An open cage hangs from a lifting arm and carries a tilting rack over a water bath. Four cross members tie its corner posts together, two low and two high. One design should serve all four, 80 a year.

Measure from the cage's centre plane. The posts are 30 mm square, with their inner faces at ±160 mm. The two low members also hang the cage from the arm, whose two 30 mm wide longitudinal tubes lie across their tops, centred at ±120 mm.

The worst case is a stalled tilt drive, which puts 0.8 kN of vertical load into each end of a low member. The air is warm and wet, and nothing may rust or flake into the bath.

The load enters at the post and leaves at the arm's tube, 55 mm further in. That bends the member with 0.8 kN x 55 mm = 44 N m. Square tube 30 x 2 has a section modulus of 1.8 cm³, so it sees about 24 MPa. It also matches the posts' width, which gives plain square joints.

I saw it to 320 mm to fit between the posts. The one feature is a 4 mm hole in the middle of the underside. I weld both ends all round to the posts, which seals the tube, so without a vent the hot gas would blow through the last stretch of the weld. Facing down, the hole also lets condensed water out.

304 stays clean over the bath without paint. The high members carry less, but sharing one cut length is simpler than saving a little steel.

The model, in CadQuery:

```python
"""Cage bar."""

import cadquery as cq

VENT = 4
ARM_TUBE = (30, 2, 4)
CAGE_X = 175


def tube(size, wall, radius, length):
    bore = size - 2 * wall
    outer = cq.Workplane("XY").box(length, size, size).edges("|X").fillet(radius)
    inner = cq.Workplane("XY").box(length, bore, bore).edges("|X").fillet(radius - wall)
    return outer.cut(inner)


vent = cq.Workplane("XY", origin=(0, 0, -15)).circle(VENT / 2).extrude(3)

result = tube(*ARM_TUBE, 2 * (CAGE_X - 15)).cut(vent)
```
